A gas spring that balances a robot's arm needs its lower anchorage on the turning head. It pushes with 9,500 N, and its line swings from 15° above level backward, through upright, to 34° below level forward.

Zero is the axis of the lower pin; x is forward, z up. The head offers a flat face with six M12 threads at x = −68, −35 and −2, z = −86 and −60, and two 10 mm pins at z = −73, a round one at x = −51.5 and a diamond pin at x = −18.5. That face ends at about z = −45; above it the arm's hub turns 4 mm behind the face's plane, so nothing may stand out at the back.

The pin has a 64 mm flange with a 22 mm spigot 5 long and six M6 screws on a 50 mm circle. Its flange must bear 20 mm out from the head's face, in line with the upper pin. The spring's middle lies 36 mm further out, and its 66 mm body sweeps above the pin. Coolant mist; 1,200 a year.

Everything lies in two parallel planes 20 mm apart, so a flat 20 mm plate does the job. Laser-cut S355 needs no mould and no weld.

The outline wraps the screw field with 15 mm corners and the pin with a 36 mm radius, 4 mm more than the flange. The spring's body passes only 3 mm in front of the plate, so nothing stands up in its sweep; the M12 heads are all below it.

The worst bending comes with the spring upright. It pushes 46 mm from the plate's middle: 9,500 N × 0.046 m = 437 N m. Over some 90 mm of width that is about 75 MPa, far below yield.

Two reamed 10 mm holes fix its place on the head, and the M12 screws clamp it. The pin's 22 mm seat is reamed, and its six M6 threads go right through. All holes are made in one jig, so the pin stands true to the dowels.

The part in FreeCAD (millimetres):

```python
"""Balancer bracket, drawn in the turning head's frame: x forward, y to the left, z up, from the foot of the robot's upright axis.

The lower pin's axis, the brief's zero, lies at x = 145, z = 370; the plate reaches from the head's face at y = -226 out to y = -246.
"""

import math
import FreeCAD as App
import Part
from FreeCAD import Vector

SHOULDER_X, SHOULDER_Z = 145, 540
CLEARANCE = {12: 13.5}


def polar(radius, angle, centre=(0, 0)):
    return (centre[0] + radius * math.cos(math.radians(angle)), centre[1] + radius * math.sin(math.radians(angle)))


def circle_of(diameter, count, start=0, centre=(0, 0)):
    return [polar(diameter / 2, start + 360 * k / count, centre) for k in range(count)]


def grid(us, vs):
    return [(u, v) for u in us for v in vs]


def belt(circles, y):
    """A face across y, wrapped anticlockwise round circles (x, z, radius)."""

    def on_circle(circle, angle):
        x, z = polar(circle[2], angle, circle[:2])
        return Vector(x, y, z)

    runs = []
    for start, end in zip(circles, circles[1:] + circles[:1]):
        (u0, v0, r0), (u1, v1, r1) = start, end
        out = math.degrees(math.atan2(v1 - v0, u1 - u0) - math.acos((r0 - r1) / math.hypot(u1 - u0, v1 - v0)))
        runs.append((start, end, out))
    edges = []
    for (start, end, out), (_, _, following) in zip(runs, runs[1:] + runs[:1]):
        sweep = (following - out) % 360
        edges.append(Part.LineSegment(on_circle(start, out), on_circle(end, out)).toShape())
        edges.append(Part.Arc(on_circle(end, out), on_circle(end, out + sweep / 2), on_circle(end, following)).toShape())
    return Part.Face(Part.Wire(edges))


def drills(spots, diameter, level, depth):
    """What these holes take away."""
    return [Part.makeCylinder(diameter / 2, depth, Vector(x, level, z), Vector(0, 1, 0)) for x, z in spots]


LOWER_PIVOT = (SHOULDER_X, SHOULDER_Z - 170)
PIVOT_Y = -246
HORN_END = -226
HORN_THREADS = grid((77, 110, 143), (284, 310))
HORN_DOWELS = [(93.5, 297), (126.5, 297)]
PIN_SPIGOT = (22, 5)
PIN_CIRCLE = 50
BALANCER_BRACKET, BALANCER_BRACKET_T = [(75, 284, 15), (146, 284, 15), (*LOWER_PIVOT, 36), (75, 312, 15)], HORN_END - PIVOT_Y
LOWER_PIN_SEAT = drills([LOWER_PIVOT], PIN_SPIGOT[0], PIVOT_Y, BALANCER_BRACKET_T)
LOWER_PIN_THREADS = drills(circle_of(PIN_CIRCLE, 6, 0, LOWER_PIVOT), 6, PIVOT_Y, BALANCER_BRACKET_T)
HORN_HOLES = drills(HORN_THREADS, CLEARANCE[12], PIVOT_Y, BALANCER_BRACKET_T) + drills(HORN_DOWELS, 10, PIVOT_Y, BALANCER_BRACKET_T)

bracket = belt(BALANCER_BRACKET, HORN_END).extrude(Vector(0, -BALANCER_BRACKET_T, 0))
bracket = bracket.cut(LOWER_PIN_SEAT + LOWER_PIN_THREADS + HORN_HOLES)

result = bracket
Part.show(result)
```
